- An upright wall inside a tracked robot's hull. It carries a drive shaft's inner bearing, a motor's gearbox, a fan and one edge of the electrics shelf.
- Datum in mm: x right of the centreline, y from the hull's rear, z from the ground. The wall's inner face is at x = 146.
- Bearing: axis y 133, z 248; two M12 screws 117 apart, on a line falling forward at 65°. Load up to 6 kN, or 9 kN with a stone in the track.
- Gearbox: 70 mm neck, axis y 284, z 248, lowered in from above. Four M8 cap heads, 13 across on a 70 square round the neck, stand in the wall's plane with it. Its plate has M10 bolts on a 140 square and slides 10 in all, fore and aft. Chain pull 3 kN.
- Fan: axis y 450, z 248; M4 on a 105 square.
- Shelf: underside z 340; M6 screws at x 170, y 365 and 528. The chain at x 187 must stay reachable from above.
- Hull floor, 3 thick, outer bends at (y, z) 52, 272; 88, 198; 234, 130. From the first bend the stern rises to 3, 432. Battery from y 603.
- Also welded to the wall: on its inner face, an angle that brings in the tow hitch's pull, reaching 53 up the stern from the first bend; on its outer face, at y 221 to 229, the lug of the screw that pushes the gearbox forward.
- Damp; 20 a year.

One sheet can hold the shaft's inner bearing, motor and fan, so their places come from one laser cut. The shaft's outer bearing sits on the hull's side, though, so welding can still tilt the shaft against the gearbox. The inner bearing's 13.5 mm screw holes leave 0.75 mm each way, but its M12 screws are reached through holes in the hull's side, which the outer bearing then covers. So before the outer bearing goes on, run a 30 mm bar through the inner one and a close-fitting plug in the hull side's shaft hole, set the bar square to the wall, as the gearbox's shaft is, and tighten the M12 screws. I use 4 mm S355 steel, cut and folded, with its lower edge following the hull floor to be welded there.

A notch 102 mm wide, open at the top, lets the gearbox neck drop in. Four 11 mm slots beside it give the 10 mm of slide that tightens the chain. The shaft passes a 45 mm hole, and the fan blows through one of 116 mm. The fan's M4 threads are tapped straight into the sheet.

The shelf rests on three tabs folded outward at z = 340, which reach 38 mm from the wall's inner face and are 32 to 36 mm wide. A full flange would overlap the chain; between the tabs it stays open to the deck. Two tabs have seats for M6 rivet nuts. Holes at the floor's bends let water run through.

The part in CadQuery (millimetres):

```python
"""Drive wall right."""

import math
import cadquery as cq

SHEET = 3
THICK_SHEET = 4
RIVET_NUTS = {4: (6, 7, 8, 4.5), 5: (7, 8, 9.5, 5.5), 6: (9, 10, 11.5, 6.5), 10: (13, 14.5, 17, 9)}
CLEAR = {3: 3.2, 4: 4.5, 5: 5.5, 6: 6.6, 8: 9, 10: 11, 12: 13.5}
FLOOR_Z = 130
STERN_TOP = (3, 432)
KEEL = [(52, 272), (88, 198), (234, FLOOR_Z), (1233, FLOOR_Z)]  # the underside's bends, from stern to bow
WHEEL_D = 125
ROLLER_Z = 251.5
DRUM_D, DRIVE_Y = 132, 133  # nine pitches of the track's cords go once round the drum
DRIVE_Z = ROLLER_Z + (WHEEL_D - DRUM_D) / 2
INNER_UNIT_BOLTS, INNER_UNIT_TILT = 117, -65  # size 206
WALL_X, WALL_END_Y, SHELF_Z, WALL_FLANGE = 146, 548, 340, 38  # the two drive walls
WALL_TABS = [(158, 192), (349, 381), (512, WALL_END_Y)]  # between them the chains lie open to the deck
CHAIN_PITCH = 12.7
WHEEL_TEETH = 25
PINION_TEETH = 15
CHAIN_LINKS = {1: 44, -1: 70}  # the right motor lies behind the left one
MOTOR_PLATE_BOLTS = 140
NOTCH = 102
MOTOR_SLIDE = 10
FAN_BORE = 116
FAN_BOLTS = 105
SHELF_SCREWS = [(170, y) for y in (365, 528)]
SIDES = (1, -1)


def inset(corners, amount):
    """The bends of an open line, between its two ends, with each side moved inward by the amount."""
    points = [cq.Vector(*p) for p in corners]
    ways = [(q - p).normalized() for p, q in zip(points, points[1:])]
    bends = [p + (b - a) * (amount / a.cross(b).z) for p, a, b in zip(points[1:], ways, ways[1:])]
    return [(p.x, p.y) for p in bends]


def polar(r, angle, centre=(0, 0)):
    return (centre[0] + r * math.cos(math.radians(angle)), centre[1] + r * math.sin(math.radians(angle)))


def grid_of(w, h, centre):
    return [(centre[0] + a * w / 2, centre[1] + b * h / 2) for a in SIDES for b in SIDES]


def chain_radius(teeth):
    return CHAIN_PITCH / 2 / math.sin(math.pi / teeth)


def chain_centres(links):
    """The distance between the two shafts at which a chain of so many links is taut."""
    centres = links * CHAIN_PITCH / 3
    for _ in range(20):
        a = math.asin((chain_radius(WHEEL_TEETH) - chain_radius(PINION_TEETH)) / centres)
        centres = (links - WHEEL_TEETH * (0.5 + a / math.pi) - PINION_TEETH * (0.5 - a / math.pi)) * CHAIN_PITCH / 2 / math.cos(a)
    return centres


MOTOR_Y = {s: DRIVE_Y + chain_centres(CHAIN_LINKS[s]) for s in SIDES}
HULL_BENDS = inset([STERN_TOP, *KEEL], SHEET)
INNER_UNIT_HOLES = [polar(s * INNER_UNIT_BOLTS / 2, INNER_UNIT_TILT, (DRIVE_Y, DRIVE_Z)) for s in SIDES]
side = 1

stern_angle = math.degrees(math.atan2(STERN_TOP[1] - KEEL[0][1], STERN_TOP[0] - KEEL[0][0]))
start, flange_from = polar(80, stern_angle, HULL_BENDS[0]), WALL_TABS[0][0]
bend_r = 2 * THICK_SHEET  # outside radius
bend_x, bend_z = WALL_X + bend_r, SHELF_Z - bend_r
line = [(flange_from, bend_z), (WALL_END_Y, bend_z), (WALL_END_Y, FLOOR_Z + SHEET), *HULL_BENDS[::-1], start,
        (flange_from, SHELF_Z - 3 * THICK_SHEET)]

wall = cq.Workplane("YZ", origin=(WALL_X, 0, 0)).polyline(line).close().extrude(THICK_SHEET)
for y0, y1 in WALL_TABS:
    tab = (
        cq.Workplane("XZ", origin=(0, y0, 0))
        .moveTo(WALL_X, bend_z)
        .threePointArc(polar(bend_r, 135, (bend_x, bend_z)), (bend_x, SHELF_Z))
        .lineTo(WALL_X + WALL_FLANGE, SHELF_Z)
        .lineTo(WALL_X + WALL_FLANGE, SHELF_Z - THICK_SHEET)
        .lineTo(bend_x, SHELF_Z - THICK_SHEET)
        .threePointArc(polar(bend_r - THICK_SHEET, 135, (bend_x, bend_z)), (WALL_X + THICK_SHEET, bend_z))
        .close()
        .extrude(y0 - y1)
    )
    wall = wall.union(tab)

# the gearbox drops in here
notch = (
    cq.Workplane("YZ", origin=(WALL_X, MOTOR_Y[side], DRIVE_Z + NOTCH / 2))
    .rect(NOTCH, 2 * NOTCH)
    .extrude(WALL_FLANGE + 1)
    .edges("|X")
    .fillet(10)
)
wall = (
    wall.cut(notch)
    .pushPoints(grid_of(MOTOR_PLATE_BOLTS, MOTOR_PLATE_BOLTS, (MOTOR_Y[side], DRIVE_Z)))
    .slot2D(MOTOR_SLIDE + CLEAR[10], CLEAR[10])
    .cutBlind(THICK_SHEET)
    .pushPoints([(MOTOR_Y[-side], DRIVE_Z)])
    .circle(FAN_BORE / 2)
    .cutBlind(THICK_SHEET)
    .pushPoints(HULL_BENDS)
    .circle(6)  # water runs through at the bends
    .cutBlind(THICK_SHEET)
    .pushPoints([(DRIVE_Y, DRIVE_Z)])
    .circle(45 / 2)
    .cutBlind(THICK_SHEET)
    .pushPoints(INNER_UNIT_HOLES)
    .circle(CLEAR[12] / 2)
    .cutBlind(THICK_SHEET)
    .pushPoints(grid_of(FAN_BOLTS, FAN_BOLTS, (MOTOR_Y[-side], DRIVE_Z)))
    .circle(4 / 2)
    .cutBlind(THICK_SHEET)
)

# Holes for countersunk rivet nuts
hole, sink = RIVET_NUTS[6][:2]
wall = (
    wall.copyWorkplane(cq.Workplane("XY", origin=(0, 0, SHELF_Z)))
    .pushPoints(SHELF_SCREWS)
    .cskHole(hole, sink, 90, depth=THICK_SHEET + 1)
)

result = wall
```
